Design the cover for the lower half of an exoskeleton's back pack; it goes on from behind while the machine hangs on its stand. Measure from the centreline at hip height, x forward, z up. A cross beam with end blocks leaves through both sides, x -19 to 46 and z 91 to 143; its rear face has M4 threads at y ±16, z 97. Warm electronics fill y ±61 and z -11 to 65, ahead of x 29. The back plate reaches down to z -20 and ends at x 55, where the cover ends too. The stand's 20 mm post enters from below at x 1.5 and leans 3° back as it rises, and its M6 clamping screw, square to it, is reached from behind at z 98. An upper cover meets this one along the line (-80, 106), (-52, 108), (-29, 156), (60, 156) in x and z. The hip joints begin at y ±76. It takes knocks but no load, and 20 are needed a year.

Everything that crosses this cover has to pass as it slides forward, so its openings run out to the front edge. Each side has a slot for the beam with 0.5 mm to spare above and below. The bottom has a 22 mm slot for the 20 mm post.

The beam slots make a weak spot. Above each, a strip of the side 12 mm high and 75 mm long is held only at its rear end, and on its own about 10 N on its front end would bring it to some 50 MPa, about what sintered PA12 bears. The same push would twist the side behind the slot, which is only 15 mm wide at the strip's foot, to about 20 MPa in shear. So a plate, 2 mm thick over the beam and 3.5 mm behind it, joins the two sides from x -30 to x 10, with its underside at z 143.5 over the beam. From x 10 to the front edge it runs on as a lip along each strip, reaching in to y ±60.

Where the plate ends, 45 mm from the front edge, strip and lip together have a section modulus of some 85 mm³, so 10 N brings them to 450 / 85, about 5 MPa. The plate keeps the sides from twisting and shares the push between them: 5 N on each, some 40 mm above the back's upper edge, is 200 N mm on a wall 30 mm wide and 2 mm thick, or 10 MPa. That is a fifth of the bare strip's stress, and the cover takes knocks of up to some 50 N there.

Twenty a year do not pay for a mould, so it is sintered in PA12 with 2 mm walls and then painted. Along the crease at z -14 and at the front edge of the sides the walls thin to between 1 and 1.5 mm, which still prints. Printing also allows the two deep screw wells: they run about 38 mm in from the back, so that short M4 screws reach the beam. Their 8.6 mm bore passes a 7 mm cap head, and 3 mm of nylon lies under it.

Between the wells, a 6 mm hole gives access to the stand's clamping screw. Six upright slots, 3 mm wide and 73 mm long, let warm air out of the back. The sides swell to y ±75, 1 mm short of the hip joints. The top edge stays 0.5 mm below the seam line, which hides small print errors.

The part in CadQuery (millimetres):

```python
"""Lower shell."""

import cadquery as cq

PELVIS_Z, PELVIS_LEAN = 1131, 3
CLEAR = {2.5: 2.9, 3: 3.4, 4: 4.5, 5: 5.5, 6: 6.6, 8: 9}
BEAM_Z = (91, 143)
BEAM_X = (-19, 14)
PLATE_X = 47
PLATE_T = 8
SHELL_WALL = 2
SHELL_FRONT = PLATE_X + PLATE_T
SHELL_SEAM = ((-80, 106), (-52, 108), (-29, 156), (60, 156))
LOWER_ROWS = ((-28, -36, -28, 58, 38), (-14, -53, -43, 70, 45), (104, -61, -50, 70, 45), (160, -61, -50, 70, 45))
CHEEK_Y, CHEEK_FOOT, CHEEK_CROWN = 75, ((-42, -13), (42, -13), (42, 154), (-28, 154), (-49, 108)), ((-38, -5), (39, -5), (39, 145), (-23, 145), (-44, 105))
LOWER_SCREWS = ((-16, 97), (16, 97))
BRIDGE_X, LIP_Y = (-30, 10), 60      # a plate over the beam joins the sides, and runs on to the front as a lip on each
HEAD_D = 20
HEAD_TOP = 1250


def block(x0, x1, y0, y1, z0, z1):
    return cq.Workplane("XY").box(x1 - x0, y1 - y0, z1 - z0, centered=False).translate((x0, y0, z0))


def skin(sections):
    """Flat facets through polygons of points in space."""
    wires = [cq.Wire.makePolygon(points, close=True) for points in sections]
    return cq.Workplane(obj=cq.Solid.makeLoft(wires, True))


def shell_body(rows, inset=0, top=0, bottom=0):
    front = SHELL_FRONT + (1 if inset else 0)
    sections = []
    for k, (z, back, edge, half, back_half) in enumerate(rows):
        z += bottom if k == 0 else top if k == len(rows) - 1 else 0
        side = [(back + inset, back_half - inset / 2), (edge + inset / 2, half - inset), (SHELL_FRONT - 7, half - inset), (front, half - inset - 4)]
        sections.append([(x, y, z) for x, y in side] + [(x, -y, z) for x, y in reversed(side)])
    return skin(sections)


def above_seam(lift):
    points = [(x, z + lift) for x, z in SHELL_SEAM] + [(SHELL_SEAM[-1][0], 340), (SHELL_SEAM[0][0], 340)]
    return cq.Workplane("XZ").polyline(points).close().extrude(90, both=True)


def pegs(points, x, d, length):
    """Round pegs that run back from x."""
    return cq.Workplane("YZ", origin=(x, 0, 0)).pushPoints(points).circle(d / 2).extrude(-length)


def shell_screws(part, points, seat, body):
    """Deep wells from the back, for screws that reach the frame."""
    wells = pegs(points, seat, 12.6, 70).intersect(body)
    return (
        part.union(wells)
        .cut(pegs(points, seat - 3, 8.6, 70))
        .cut(pegs(points, seat, CLEAR[4], 4))
    )


def cheek(way, y0, y1, shrink):
    return skin([
        [(x + shrink * (1 if x < 0 else -1), way * y, z + shrink * (1 if z < 0 else -1)) for x, z in points]
        for points, y in ((CHEEK_FOOT, y0), (CHEEK_CROWN, y1))
    ])


room = shell_body(LOWER_ROWS, SHELL_WALL, top=1, bottom=SHELL_WALL)
for way in (1, -1):
    room = room.union(cheek(way, LOWER_ROWS[1][3] - 3, CHEEK_Y - SHELL_WALL, 2))
bridge_z = (BEAM_Z[1] - 1, BEAM_Z[1] + 0.5 + SHELL_WALL)
opening = block(BRIDGE_X[1], 60, -LIP_Y, LIP_Y, *bridge_z).edges("|Z and <X").fillet(8)
bridge = block(BRIDGE_X[0], 60, -90, 90, *bridge_z).cut(opening)
room = room.cut(bridge)      # left standing in the cover; the beam's slot trims it to 2 mm

part = shell_body(LOWER_ROWS)
for way in (1, -1):
    part = part.union(cheek(way, LOWER_ROWS[1][3] - 0.5, CHEEK_Y, 0))
part = part.cut(above_seam(-0.5)).cut(room)

beam = block(BEAM_X[0] - 0.5, 60, -90, 90, BEAM_Z[0] - 0.5, BEAM_Z[1] + 0.5).edges("|Y").fillet(1)
part = part.cut(beam)

head_slot = (
    cq.Workplane("XY", origin=(0, 0, -30))
    .center((1.5 + 60) / 2, 0)
    .slot2D(60 - 1.5 + HEAD_D + 2, HEAD_D + 2)
    .extrude(10)
)
part = part.cut(head_slot)

vents = (
    cq.Workplane("YZ", origin=(-70, 0, 0))
    .pushPoints([(y, 37) for y in range(-30, 31, 12)])
    .slot2D(70 + 3, 3, 90)
    .extrude(25)
)
part = part.cut(vents)

# the pinch screw of the socket, which leans with the pelvis
pinch = (
    cq.Workplane("YZ", origin=(-60, 0, HEAD_TOP - PELVIS_Z - 18))
    .circle(6 / 2)
    .extrude(10)
    .rotate((0, 0, 0), (0, 1, 0), -PELVIS_LEAN)
)
part = part.cut(pinch)

part = shell_screws(part, LOWER_SCREWS, BEAM_X[0], shell_body(LOWER_ROWS, 1))

result = part
```
